Food bins slide over a flat metal plate and drop their load through two openings into a pot. Their open throats drip on the way. Design what catches these drips; the user takes it out to wash it, and nothing may run back into the pot.

Datum: machine centre on the plate's top, mm. Throats at the pot: 68 × 56 at (13, −107) and (13, 11), 68 × 72 at (−5, −79), 77 × 56 at (−28.35, 2.54) and turned 1.04° clockwise, corner radius 14. The plate is 1.5 thick; its openings stand 3 outside these outlines. The bins approach along x, the first two from the right, the third from the left; the fourth, a cup, swings in from the left about (−28, 160).

Bin carriers pass 3 above the plate, save for an 8 mm magnet boss on each, which runs 0.7 above it along y −68, 50 and −126 and comes in as far as x 113, 113 and −113. Low catches stop at x 129.2 on the right and −121.2 on the left, against 4 mm pins at (127.2, −107), (127.2, 11) and (−119.2, −79). The cup's catch sweeps the plate beyond a line (−58, 45.5), (−116, 57.5), (−135, 22), (−135, 0). Steam and hot food; 2,000 a year.

A loose part that is washed daily and sits in steam suits food-grade silicone, pressed in a two-plate mould. It needs no fasteners: collars round both openings reach 3 down through the plate and are 0.2 larger than its holes all round, so they grip and yet peel out.

The floor is 1 thick. A rim 1.7 high holds the drips, and the kerbs round the openings stand 2 high, so an overfull mat runs over outward and not into the pot. Those 2 leave 1 under the carriers. Each opening keeps 2 clear outside the throats.

The outline follows the three bins' lanes as far as a throat is ever open, 6 wider than the throat on each side, which leaves 1 to the magnet bosses. It does not catch all that the cup drips: on its way home the cup's throat is still partly open up to about 26 beyond the mat's left edge, where its catch needs the room. Those drips land on the plate, which must be wiped there.

The mat ends 1.6 short of the catches, with notches that leave as much round the three pins. The ends lie 78 from the collars, and when warmed by 60 K silicone outgrows the aluminium plate there by 78 × (250 − 23) × 10⁻⁶ × 60 = 1.1. With a play of 0.3 they would press on pins and catches and could bulge up into the carriers; 1.6 leaves 0.5 for the scatter of moulding. The mat still reaches past the bins' open throats, save at the notches. These come in 3.6 from the pins' middles and leave up to 2.7 of the plate bare under the throats, which must be wiped too.

The edge toward the cup lies 64 from its collar and grows by 64 × (250 − 23) × 10⁻⁶ × 60 = 0.9. On the left it keeps 1.4 from the line given for the cup's catch, as 0.5 would be less than it grows; that leaves 0.5 for scatter there too. Along its rear side the gap narrows to 0.5 at (−58, 45), where the collar is only 12 away and the growth 0.2. Corners are rounded to 5.

CAD program (CadQuery, mm):

```python
"""Drip mat."""

import math
import cadquery as cq

BIN_X, BIN_YS, WIDE_BIN_X, WIDE_BIN_Y = 170, (-107, 11), 162, -79
THROAT_X = -7
THROAT_L = 68
THROAT_W = 56
WIDE_THROAT_W = 72
THROAT_R = 14
SHUTTER_T = 0.8
SHUTTER_REAR = 39.5
SHUTTER_STROKE = 70.5
PIN_D = 4
CUP_AT = (-163, 79)
PIVOT = (-28, 160)
SWING = 58
ARM_L = math.dist(CUP_AT, PIVOT)
ARM_HOME = math.degrees(math.atan2(CUP_AT[1] - PIVOT[1], CUP_AT[0] - PIVOT[0]))
TRAVEL = 150
PORT_MARGIN, CUP_PORT_TAIL = 2, 9  # the cup's shutter turns as it opens, so its port is longer
MAT_T = 1
MAT_WALL = 1.2
MAT_RIM = 1.7
MAT_KERB = 2
MAT_COLLAR = 3
MAT_SIDE, MAT_WAIST, MAT_R, MAT_PLAY = 6, 58, 5, 1.6  # in steam the mat's ends outgrow the plate by 1.1
MAT_CUP_EDGE = [(-MAT_WAIST, 45), (-115, 56), (-133.6, 21.5), (-133.6, 0)]  # as far as the cup's catch allows when the mat is warm
LANES = [  # place, width of the bin's throat
    (cq.Location((BIN_X, BIN_YS[0], 0)), THROAT_W),
    (cq.Location((BIN_X, BIN_YS[1], 0)), THROAT_W),
    (cq.Location((-WIDE_BIN_X, WIDE_BIN_Y, 0), (0, 0, 1), 180), WIDE_THROAT_W),
]
ARM_NEST = cq.Location((ARM_L, 0, 0), (0, 0, 1), -90)
ARM_END = cq.Location((*PIVOT, 0), (0, 0, 1), ARM_HOME + SWING)

OPEN_PIN_X = SHUTTER_REAR - SHUTTER_T + SHUTTER_STROKE - PIN_D / 2
SHUTTER_PINS = [  # for each bin, the pin that opens it
    (place * cq.Location((OPEN_PIN_X - TRAVEL, 0, 0))).toTuple()[0][:2] for place, _ in LANES
]


def ports(grow, height):
    """The two openings through which the load falls into the pot: they lie under the throats at the end of their strokes."""
    ends = [(place * cq.Location((THROAT_X - TRAVEL, 0, 0)), THROAT_L, w) for place, w in LANES]
    ends.append((ARM_END * ARM_NEST * cq.Location((THROAT_X + CUP_PORT_TAIL / 2, 0, 0)), THROAT_L + CUP_PORT_TAIL, THROAT_W))
    out = PORT_MARGIN + grow
    openings = cq.Workplane("XY")
    for place, length, w in ends:
        opening = (
            cq.Workplane("XY", origin=(0, 0, -MAT_COLLAR))
            .rect(length + 2 * out, w + 2 * out)
            .extrude(height)
            .edges("|Z")
            .fillet(THROAT_R + out)
        )
        openings = openings.union(cq.Workplane(obj=opening.val().moved(place)))
    return openings


def mat_outline(inset):
    """It reaches along each lane as far as a throat is ever open, and stops just short of the shutters' catches."""
    catch, half = OPEN_PIN_X + PIN_D / 2 - TRAVEL - MAT_PLAY, THROAT_W / 2 + MAT_SIDE
    (front, rear), right, left = BIN_YS, BIN_X + catch, -WIDE_BIN_X - catch
    wide = [WIDE_BIN_Y + s * (WIDE_THROAT_W / 2 + MAT_SIDE) for s in (1, -1)]
    points = [
        (-MAT_WAIST, front - half), (right, front - half), (right, front + half), (MAT_WAIST, front + half), (MAT_WAIST, rear - half), (right, rear - half),
        (right, rear + half), *MAT_CUP_EDGE, (left, wide[0]), (left, wide[1]), (-MAT_WAIST, wide[1]),
    ]
    outline = cq.Wire.makePolygon([cq.Vector(*p) for p in points], close=True)
    outline = outline.fillet2D(MAT_R, outline.Vertices())
    if inset:
        outline = outline.offset2D(-inset)[0]
    notches = cq.Workplane("XY").pushPoints(SHUTTER_PINS).circle(PIN_D / 2 + MAT_PLAY + inset).extrude(MAT_RIM)
    return cq.Workplane("XY").add(outline).toPending().extrude(MAT_RIM).cut(notches)


result = (
    mat_outline(0)
    .cut(mat_outline(MAT_WALL).translate((0, 0, MAT_T)))
    .union(ports(MAT_WALL, MAT_COLLAR + MAT_KERB))
    .cut(ports(0, 2 * MAT_COLLAR))
)
```
